An electromagnetic brake has its winding in a ring groove of a steel yoke, and something must keep the wire off the steel. 30,000 a year.

Measured from the yoke's pole face, into the groove:
- The groove runs from radius 16 to 27 mm and is 12.5 mm deep.
- An armature closes flat on the pole face, so nothing may stand above it.
- The winding has 1,150 turns of 0.25 mm enamelled wire and needs a section of 8.9 × 10.6 mm. It is made separately, dropped in, and sealed with 0.8 mm of resin at the mouth.
- Its two ends, in 0.6 mm sleeves 2 mm apart, leave outward to a socket in a 6 mm wide slot of the yoke's outer wall. They lie 1.8 mm below the pole face.
- Supply 24 V, 10.5 W, on continuously while the motor runs.

The winding takes most of the groove, so the insulation has to be thin, and it must stand the heat of a coil that is always on. A ring-shaped cup in glass-filled PBT, injection moulded, covers the floor and both walls in one piece.

The walls and floor are 0.75 mm. With 0.1 mm of play on each side in the 11 mm groove, that leaves 9.3 mm at the mouth for the 8.9 mm winding. The walls lean only 0.6°, but even that narrows the room to 9.06 mm at the floor, 0.08 mm clear on each side of the winding. Walls of 0.85 mm would leave only 8.86 mm there, and the winding would jam before it is down. The room is 11.45 mm deep, which takes the winding's 10.6 mm and the 0.8 mm of resin.

The cup is 12.2 mm deep. It stands on the groove's floor and ends 0.3 mm below the pole face, so the armature never touches it. The inner corners at the floor have a 0.25 mm radius.

A notch 3 mm wide and 3 mm deep in the outer wall lets both sleeved ends through to the socket.

The part in FreeCAD (millimetres):

```python
"""Brake coil cup. Keeps the winding off the floor and both walls of the yoke's groove.

z runs from the cup's mouth, which lies 0.3 below the yoke's pole face, toward the groove's floor.
"""

import math
import FreeCAD as App
import Part
from FreeCAD import Vector

COIL_GROOVE = (16, 27)
COIL_DEPTH = 12.5
CUP_T, CUP_SUNK, CUP_PLAY, CUP_DRAFT, CUP_NOTCH = 0.75, 0.3, 0.1, 0.6, 3  # the draft narrows the room to 9.06 at the floor, for a winding of 8.9
CUP_L = COIL_DEPTH - CUP_SUNK


def slope(angle):
    return math.tan(math.radians(angle))


def half_section(points):
    """The face that a round piece is revolved from, through (radius, z) points."""
    corners = [Vector(r, 0, z) for r, z in points]
    return Part.Face(Part.makePolygon(corners + corners[:1]))


def cup_section(wall, depth):
    """The section of the coil's cup from its mouth to this depth: its outside, or with a wall the room in it."""
    inner, outer, lean = COIL_GROOVE[0] + CUP_PLAY + wall, COIL_GROOVE[1] - CUP_PLAY - wall, depth * slope(CUP_DRAFT)
    return half_section([(inner, 0), (outer, 0), (outer - lean, depth), (inner + lean, depth)])


def cup_room():
    depth = CUP_L - CUP_T
    room = cup_section(CUP_T, depth).revolve(Vector(0, 0, 0), Vector(0, 0, 1), 360)
    floor_edges = [e for e in room.Edges
                   if isinstance(e.Curve, Part.Circle) and abs(e.CenterOfMass.z - depth) < 0.01]
    room = room.makeFillet(0.25, floor_edges)
    # notch for the coil's ends
    notch = Part.makeBox(4 * CUP_T, CUP_NOTCH, CUP_NOTCH,
                         Vector(COIL_GROOVE[1] - 2 * CUP_T, -CUP_NOTCH / 2, 0))
    return room.fuse(notch).removeSplitter()


cup = cup_section(0, CUP_L).revolve(Vector(0, 0, 0), Vector(0, 0, 1), 360)
cup = cup.cut(cup_room()).removeSplitter()

result = cup
Part.show(result)
```
